- Joins the tube of a robot's upper arm to a joint housing; one sits at each end.
- Datum: the housing's face, z along the tube.
- Housing: Ø117 face, Ø96 bore 5 deep, twelve M4 threads on a 106 circle, and a Ø3 dowel standing 2 proud midway between two of them. The threads take 2.8 Nm.
- Tube: aluminium, Ø94 outside, Ø88 bore, square end at z = 24. It has a Ø3 cross hole in each side, 10 from its end and in line with a thread. Seen from the tube, one of the two is 15° clockwise of the dowel; this keeps the housings at both ends in line.
- Screws must go in with the tube already fitted.
- Wires need a clear Ø60 through the middle.
- Peak load: 204 Nm, as bending or as twist.
- In view, splashed with coffee, wiped daily.
- 600 a year.

A round part with a bore wide enough for the wires is best turned from thick tube; I use 6061 like the arm tube. A Ø95.96 pilot, 4 high, centres it on the housing, and a 4 thick flange takes the screws.

The screws sit at radius 53 and the tube's surface at 47. A cone from Ø104 down to Ø94 joins them, with twelve Ø10 flutes milled along it. Countersunk M4 heads, 9 across, then pass beside the fitted tube. At 204 Nm the worst screw sees 4 x 204 / (12 x 0.106) = 640 N, against about 3.5 kN of preload.

A Ø87.7 spigot, 20 long, is bonded into the tube with 0.15 of epoxy a side. Twist puts 204 / (0.0439 x 0.00551) = 0.84 MPa on the bond. Two Ø3 pins hold the angle while it cures. The bore is 82 and widens to 90 at the housing, which leaves 3 behind the flutes. Paint covers the visible faces.

CAD program (OpenSCAD, mm):

```openscad
// Upper arm collar.

$fn = 96;

EDGE = 0.5;  // lead-in chamfer
FINE_EDGE = 0.3;
PILOT_PLAY = 0.04;  // on diameter, off the spigot
BOND = 0.3;  // on diameter, for epoxy
DRILL_POINT = 140;
CLEAR = 4.5;
COUNTERSINK = 2.24;  // ISO 10642 head, in diameters

branch_radius = 58.5;
bolt = 4;
bolt_circle = 106;
pilot = 96;
pilot_depth = 4;
dowel = 3;

BRANCH_BOLTS = 12;
DOWEL_ANGLE = 15;
DOWEL_PROUD = 2;
UPPER_TUBE_D = 94;
UPPER_TUBE_WALL = 3;
UPPER_COLLAR = 24;

flange = 4;
cone = 104;
spigot = 20;
flute = 10;
TUBE_PIN = 3;

length = UPPER_COLLAR;
end = length + spigot;
rim = 2 * branch_radius;
tube_bore = UPPER_TUBE_D - 2 * UPPER_TUBE_WALL;
bore = tube_bore - 6;
spigot_d = tube_bore - BOND;
eps = 0.01;

// The corners [radius, z] of a half section given as [diameter, z] or [diameter, z, chamfer].
function broken(outline) =
    let (n = len(outline), corners = [for (p = outline) [p[0] / 2, p[1]]])
    [for (k = [0 : n - 1])
        let (here = corners[k], beside = [corners[(k + n - 1) % n], corners[(k + 1) % n]])
        each (len(outline[k]) > 2
            ? [for (other = beside) here + (other - here) / norm(other - here) * outline[k][2]]
            : [here])];

// A fluted cone on a flange; its spigot is bonded and pinned in the tube.
module collar() {
    rotate_extrude($fn = 360)
        polygon(broken([
            [pilot - 6, 6],
            [pilot - 6, -pilot_depth, EDGE],
            [pilot - PILOT_PLAY, -pilot_depth, EDGE],
            [pilot - PILOT_PLAY, 0],
            [rim, 0, FINE_EDGE],
            [rim, flange, FINE_EDGE],
            [cone, flange],
            [UPPER_TUBE_D, length, FINE_EDGE],
            [spigot_d, length],
            [spigot_d, end, EDGE],
            [bore, end, EDGE],
            [bore, 12]
        ]));
}

// A countersunk branch screw hole with the flute above it.
module screw_and_flute() {
    sink = COUNTERSINK * bolt;
    rotate_extrude()
        polygon([
            [0, -eps],
            [CLEAR / 2, -eps],
            [CLEAR / 2, flange - (sink - CLEAR) / 2],
            [sink / 2, flange],
            [flute / 2, flange],
            [flute / 2, length],
            [0, length]
        ]);
}

module dowel_hole() {
    depth = DOWEL_PROUD + 0.2;
    core = dowel - 0.2;  // the drill's diameter
    core_depth = depth + 0.6;  // how deep the drill's full diameter goes
    rotate_extrude()
        polygon([
            [0, -eps],
            [dowel / 2, -eps],
            [dowel / 2, depth],
            [core / 2, depth],
            [core / 2, core_depth],
            [0, core_depth + core / 2 / tan(DRILL_POINT / 2)]
        ]);
}

difference() {
    collar();

    // branch screws and flutes
    for (k = [0 : BRANCH_BOLTS - 1])
        rotate([0, 0, k * 360 / BRANCH_BOLTS])
            translate([bolt_circle / 2, 0, 0])
                screw_and_flute();

    rotate([0, 0, DOWEL_ANGLE])
        translate([bolt_circle / 2, 0, 0])
            dowel_hole();

    // clocking pins
    translate([0, 0, length + spigot / 2])
        rotate([0, 90, 0])
            cylinder(d = TUBE_PIN, h = spigot_d + 2, center = true);
}
```
